Each blade of a small tail rotor is held by a grip that turns on the hub's arm to change pitch. Datum: the rotor shaft's axis; distances run outward along the blade.

- The hub's arm is a 5 mm journal from 8.5 to 22.5 mm. A screw with a 7 mm washer closes it; its head ends at 26 mm.
- On the journal run two ball bearings of 5 x 10 x 4, at 8.5 and 14.5 mm, then a thrust bearing of 5 x 10 x 4 against the washer.
- The blade root is 8 mm thick and round, 24 mm across, on an M3 bolt at 40 mm. It must fold 80 degrees either way.
- A control ball with an M2 stud stands 12 mm ahead of the pitch axis, its seat at 13 mm.
- At 8,400 rpm the bolt is pulled outward with 600 N.
- Four a year; outdoor use.

Centrifugal pull governs. I turn the grip from 6061 bar to a body 15 mm in diameter, 37.5 long in all, and bore it from both ends. A 2 mm web stays between the two bearing seats; it pushes the outer bearing outward, which passes the load to the thrust bearing.

The outer end is milled to a fork 8.1 mm wide. Its floor lies at 26.5 mm, 1.5 clear of the blade's round root, so the blade can fold. Flats 13.4 mm apart seat the bolt's head and nut. At the bolt hole the two cheeks keep 34.8 mm², which gives 600 / 34.8 = 17 MPa. The fork ends 6 mm past the bolt.

At the inner end I leave a 29 mm flange, 4.5 thick, and mill it down to a single arm, tapped M2 for the control ball. The arm is thus one piece with the grip. Black anodising protects it outdoors.

CAD program (build123d, mm):

```python
"""Tail grip, along z from its inner end, which lies 8.5 mm out from the rotor shaft's axis.

x points ahead, to the control ball, and y runs along the rotor shaft.
"""

import math
from build123d import *

PRESS = 0.05
SEAT = 0.01
RUN = 0.04
BALL_UP = 4
BUSH_D = 5
BUSH_L = 6
KNUCKLE_W = 5
KNUCKLE_BORE = 3.5
KNUCKLE_FLANGE = 0.8
PLATE_T, UPPER_Y, LOWER_Y = 2, 16, 30
UPPER_OUT = UPPER_Y + PLATE_T
POST_END_Y = (52.7, 62.6)
MODULE = 1
PINION_TEETH = 11
SHIFT = 0.4
CRANK_D = 7.94
FAN_H = 17
SPIGOT = (18, 4)
CLUTCH_T = 8
STARTER_CLUTCH = (10, 14, 12)
BELL_H = 13.5
MAST_D = 12
AXLE_D = 4.95  # ground to run in reamed bores of 5
SWASH_INNER_R = 26
BOOM_Z = 452
TAIL_MODULE = 1.25
TAKEOFF_TEETH = 12
CROWN_Z = 424
CROWN_FACE = (34.5, 41)
CROWN_TIP = 6.75
TAIL_BOLT_R = 40
TAIL_BALL = (17, 12)
TAIL_HUB_R = 22.5
TAIL_SEATS = (8.5, 14.5)
TAIL_ROOT_T = 8
TAIL_FORK = 6.7
TAIL_BUSH_D = 8
TAIL_GRIP_L = TAIL_BOLT_R + 6 - TAIL_SEATS[0]
TAIL_SLOT = (TAIL_ROOT_T + 0.1, 18, 25)
TURNED = {
    "frame spacer": ([(7, LOWER_Y - UPPER_OUT)], [(3.2, LOWER_Y - UPPER_OUT)]),
    "upper tie": ([(6.5, 2 * UPPER_Y)], [(3, 12), (0, 2 * UPPER_Y - 24), (3, 12)]),
    "lower tie": ([(7, 2 * LOWER_Y)], [(3, 12), (0, 2 * LOWER_Y - 24), (3, 12)]),
    "rear post": ([(7, POST_END_Y[0] - UPPER_OUT)], [(3, 10), (0, POST_END_Y[0] - UPPER_OUT - 20), (3, 10)]),
    "front post": ([(7, POST_END_Y[1] - UPPER_OUT)], [(3, 10), (0, POST_END_Y[1] - UPPER_OUT - 20), (3, 10)]),
    "pivot bush": ([(BUSH_D - RUN, BUSH_L), (8, 1)], [(3.1, BUSH_L + 1)], 0.15),
    "knuckle bush": ([(KNUCKLE_BORE - RUN, KNUCKLE_W + 0.2), (5, KNUCKLE_FLANGE)], [(2.3, KNUCKLE_W + 0.2 + KNUCKLE_FLANGE)], 0.1),
    "crank axle": ([(AXLE_D, 60.4)], [(3, 10), (0, 40.4), (3, 10)], 0.2),
    "pan hub": ([(15, 7), (17.4, 2.9), (28, 3)], None),
    "fan hub": ([(20, FAN_H), (36, 5)], [(CRANK_D + 0.01, 10), (17.2, FAN_H - 9.5), (SPIGOT[0], 4.5)]),
    "clutch": ([(SPIGOT[0] - 0.02, SPIGOT[1]), (48, CLUTCH_T)], [STARTER_CLUTCH[1:]], 0.2),
    "clutch bell": ([(54, BELL_H), (16, 20 - BELL_H)], [(50.5, 10), (11 - SEAT, 4), (8, 4.4), (8.1, 1.6)]),  # the last step takes the run-out of the pinion's thread
    "clutch liner": ([(50.44, 9)], [(48.3, 9)], 0),
    "pinion": ([(8, 5.5), (MODULE * (PINION_TEETH + 2 + 2 * SHIFT), 13), (9, 3), (8, 5)], [(5.3, 26.5)]),
    "starter shaft": ([(STARTER_CLUTCH[0], STARTER_CLUTCH[2]), (6.8, 1), (5, 55)], None),
    "starter coupling": ([(6.8, 1), (13, 8), (6.9, 12)], [(5, 12), (0, 9)]),
    "freewheel hub": ([(29, 7), (42, 4), (29, 10)], [(24 - SEAT, 5), (23 - PRESS, 11), (24 - SEAT, 5)]),
    "sleeve": ([(15, 1), (17.5, 2), (15, 41)], [(MAST_D + 0.03, 44)]),
    "sleeve spacer": ([(17.4, 3)], [(15.1, 3)], 0),
    "crown gear": ([(17.4, 2.5), (24, 11), (2 * CROWN_FACE[1], BOOM_Z - CROWN_TIP - CROWN_Z - 13.5)], [(15.05, 12.5), (MAST_D + 0.2, 5), (2 * CROWN_FACE[0], BOOM_Z - CROWN_TIP - CROWN_Z - 17.5)], 0),
    "take-off pinion": ([(TAIL_MODULE * (TAKEOFF_TEETH + 2 + 2 * SHIFT), 8.5), (12, 5), (6.8, 1)], [(5, 14.5)], 0.2),
    "mast collar": ([(20, 8), (15.5, 1)], [(MAST_D + 0.03, 9)]),
    "swash inner": ([(25, 7), (28, 1), (2 * (SWASH_INNER_R - BALL_UP) + 1, 8)], [(20, 8.5), (22 - SEAT, 7.5)]),
    "spindle": ([(8, 102)], [(5, 13), (0, 76), (5, 13)]),
    "grip": ([(22, 6), (32, 12), (28, 60)], [(16 - SEAT, 5), (12, 4), (16 - SEAT, 69)]),
    "grip spacer": ([(10.5, 4)], [(8.1, 4)], 0),
    "head button": ([(25, 6), (38, 3)], None, 0.8),  # the mixing levers swing under its rim
    "flybar spacer": ([(5.5, 1)], [(4.1, 1)], 0),
    "front stub": ([(5, 58)], None),
    "rear stub": ([(5, 53)], None),
    "tail shaft": ([(5, 86)], None),
    "tail spacer": ([(6.8, 19)], [(5.1, 19)], 0.15),
    "slider sleeve": ([(7.4, 1), (6, 21)], [(5.05, 22)], 0.1),
    "tail grip": ([(29, 4.5), (15, TAIL_GRIP_L - 4.5)], [(10 - SEAT, 4), (8, 2), (10 - SEAT, 4), (10.2, TAIL_GRIP_L - 10)], 0.2),
    "blade bush": ([(TAIL_BUSH_D, TAIL_ROOT_T)], [(3.1, TAIL_ROOT_T)], 0.2),
    "tail hub": ([(5, TAIL_HUB_R - 8.5), (6.4, 1), (12, 15), (6.4, 1), (5, TAIL_HUB_R - 8.5)], [(3, 10), (0, 2 * TAIL_HUB_R - 20), (3, 10)], 0.15),
}
CUT = Mode.SUBTRACT
X, Y, Z = Vector(1, 0, 0), Vector(0, 1, 0), Vector(0, 0, 1)
SIDES = (-1, 1)


def across(axis, level):
    """The sketch plane square to an axis; its coordinates are the other two, in the order x, y, z."""
    return {"X": Plane.YZ.offset(level), "Y": Plane.XZ.offset(-level), "Z": Plane.XY.offset(level)}[axis]


def outline(corners, r=0):
    """A face through corners (u, v) or (u, v, radius)."""
    points, ends = [Vector(*c[:2]) for c in corners], []
    for k, c in enumerate(corners):
        here, a, b = points[k], points[k - 1] - points[k], points[(k + 1) % len(points)] - points[k]
        half = math.radians(a.get_angle(b)) / 2
        back = min((c[2] if len(c) > 2 else r) / math.tan(half), 0.49 * a.length, 0.49 * b.length)
        a, b = a.normalized(), b.normalized()
        ends.append((here + a * back, here + (a + b).normalized() * back * (1 - math.sin(half)) / math.cos(half), here + b * back) if back > 1e-4 else (here,))
    edges = []
    for k, arc in enumerate(ends):
        if len(arc) == 3:
            edges.append(Edge.make_three_point_arc(*arc))
        edges.append(Edge.make_line(arc[-1], ends[(k + 1) % len(ends)][0]))
    return Face(Wire(edges))


def lug(a, da, b, db):
    """A lever's outline: two circles and their tangents."""
    a, b = Vector(*a), Vector(*b)
    way = (b - a).normalized()
    left, right = (way.rotate(Axis.Z, s * math.degrees(math.acos((da - db) / 2 / (b - a).length))) for s in SIDES)
    corners = [a + left * da / 2, b + left * db / 2, b + right * db / 2, a + right * da / 2]
    return Face(Wire([Edge.make_line(*corners[:2]), Edge.make_three_point_arc(corners[1], b + way * db / 2, corners[2]),
                      Edge.make_line(*corners[2:]), Edge.make_three_point_arc(corners[3], a - way * da / 2, corners[0])]))


def window(u, v, w, h, r=0):
    return outline([(u - w / 2, v - h / 2), (u + w / 2, v - h / 2), (u + w / 2, v + h / 2), (u - w / 2, v + h / 2)], r)


def pad(axis, sketch, start, end, mode=Mode.ADD):
    """Extrudes a sketch, or several, along an axis from start to end."""
    faces = [across(axis, min(start, end)) * f for f in (sketch if isinstance(sketch, list) else [sketch])]
    extrude(faces, abs(end - start), dir={"X": X, "Y": Y, "Z": Z}[axis], mode=mode)


def boss(axis, centres, d, start, end, mode=Mode.ADD):
    pad(axis, [Face(Wire.make_circle(d / 2, Plane((*c, 0)))) for c in (centres if isinstance(centres, list) else [centres])], start, end, mode)


def hole(axis, centres, d, start, end):
    boss(axis, centres, d, start, end, CUT)


def spin(corners, r=0, axis=Axis.Z, mode=Mode.ADD):
    """Revolves a half section, (radius, height) about Z or (height, radius) about X."""
    revolve(Plane.XZ * outline(corners, r), axis, mode=mode)


def contour(steps, edge, hollow=False):
    """(radius, z) along turned steps (diameter, length), with a lead-in chamfer at each end."""
    points, z, lean = [], 0, edge if hollow else -edge
    for d, length in steps:
        points += [(d / 2, z), (d / 2, z + length)]
        z += length
    (r0, _), (r1, _) = points[0], points[-1]
    return ([(r0 + lean, 0), (r0, edge)] if r0 and edge else points[:1]) + points[1:-1] + ([(r1, z - edge), (r1 + lean, z)] if r1 and edge else points[-1:])


def turned(outside, inside=None, edge=0.3):
    inside = inside or [(0, sum(length for _, length in outside))]
    spin(contour(outside, edge) + contour(inside, edge, True)[::-1])


(_, arm), (body, _) = TURNED["tail grip"][0]
bolt, (fork, slot, cheek) = TAIL_BOLT_R - TAIL_SEATS[0], TAIL_SLOT
with BuildPart() as grip:
    turned(*TURNED["tail grip"])
    pad("Z", window(0, 0, 40, 40) - lug((0, 0), body, (TAIL_BALL[1], 0), 4.6), 0, arm, CUT)
    hole("Z", (TAIL_BALL[1], 0), 2, 0, arm)
    pad("X", outline([(-fork / 2, 40), (-fork / 2, slot, 2), (fork / 2, slot, 2), (fork / 2, 40)]), -body, body, CUT)
    pad("X", [outline([(s * TAIL_FORK, 40), (s * TAIL_FORK, cheek, 2), (s * body, cheek), (s * body, 40)]) for s in SIDES], -body, body, CUT)
    hole("Y", (0, bolt), 3.1, -body, body)

result = grip.part
```
